A planter's two ground wheels run beside the platform where a worker stands. Each needs a guard over the top of its tyre, to stop thrown soil and keep boots off the tread. The tyre is 400 mm across and 150 wide. Measured from the wheel's centre, the guard rests on a flat steel seat 219 mm up, 260 long in the direction of travel and centred on the axle, which spans from 52 to 96 mm inboard. The platform's edge is 197 mm inboard. The guard carries only its own weight and the soil that hits it, outdoors in wet ground. Forty are needed a year.

The guard has to cover a 150 mm tyre from a seat that lies wholly on its inner side, so the sheet overhangs the seat by about 155 mm. A flat tray does this with one laser cut and four folds, and forty a year would not pay for a pressed curve. It is 2.66 mm S235, powder coated.

The tray is 250 x 300 mm. It reaches 28 mm past the tyre outboard and 72 mm inboard, towards the worker. Its underside clears the tread by 19 mm.

All four edges are folded down to a depth of 18 mm. The folds stiffen the overhang and turn the cut edges away from legs. They end 4 mm above the tyre's highest point. The corners stay open, so they need no welding. The flat underside is welded to the seat.

CAD program (build123d, mm):

```python
"""Mudguard, drawn upside down: its top face lies on z = 0 and the folds stand up.

x is across the wheel and y along the way of travel; the origin is 222 above the wheel's centre and 22 inboard of it.
"""

from build123d import *

SHEET = 2.66
GUARD_W = 250
GUARD_D = 300
GUARD_LIP = 18
SIDES = (-1, 1)
CUT = Mode.SUBTRACT


def outline(*corners):
    """A polygon; a corner (x, y, r) is rounded."""
    with BuildSketch() as shape:
        area = sum(a[0] * b[1] - a[1] * b[0] for a, b in zip(corners, corners[1:] + corners[:1]))
        Polygon(*[c[:2] for c in (corners if area > 0 else corners[::-1])], align=None)
        for x, y, r in (c for c in corners if len(c) == 3):
            fillet(shape.vertices().sort_by_distance((x, y, 0))[0], r)
    return shape.sketch


def lip(a, b, t, height=0, base=Plane.XY, r=0):
    """Folds a flange up from the edge a to b of a sheet that lies on base, to the left of that edge; r: the inside radius, if not t."""
    r = r or t
    with BuildSketch() as section:
        with Locations((0, r + t)):
            Circle(r + t)
            Circle(r, mode=CUT)
        Rectangle(r + t, r + t, align=Align.MIN, mode=Mode.INTERSECT)
        if height:
            with Locations((r, r + t)):
                Rectangle(t, height - r - t, align=Align.MIN)
    a, b = (base.from_local_coords(p) for p in (a, b))
    along = (b - a).normalized()
    extrude(Plane(a, x_dir=along.cross(base.z_dir), z_dir=-along) * section.sketch, (b - a).length, dir=along)


def pan(w, d, t, height, edges=(0, 1, 2, 3), shut=False):
    """A sheet of w x d over its flanges, which stand up from the -y, +x, +y and -x edges; shut: they meet at the corners."""
    x, y = w / 2 - 2 * t, d / 2 - 2 * t
    corners = [(-x, -y), (x, -y), (x, y), (-x, y)]
    extrude(outline(*corners), t)
    for k in edges:
        a, b = Vector(corners[k]), Vector(corners[(k + 1) % 4])
        relief = (b - a).normalized() * t / 2
        lip(a + relief, b - relief, t, height)
    for s in SIDES if shut else ():
        block(-x - t + 0.2, x + t - 0.2, s * (y + 1.5 * t) - t / 2, s * (y + 1.5 * t) + t / 2, 2.5 * t, height)
        block(s * (x + 1.5 * t) - t / 2, s * (x + 1.5 * t) + t / 2, -d / 2, d / 2, 2.5 * t, height)


def block(x0, x1, y0, y1, z0, z1, mode=Mode.ADD):
    with Locations((x0, y0, z0)):
        Box(x1 - x0, y1 - y0, z1 - z0, align=Align.MIN, mode=mode)


with BuildPart() as part:
    pan(GUARD_W, GUARD_D, SHEET, GUARD_LIP)

result = part.part
```
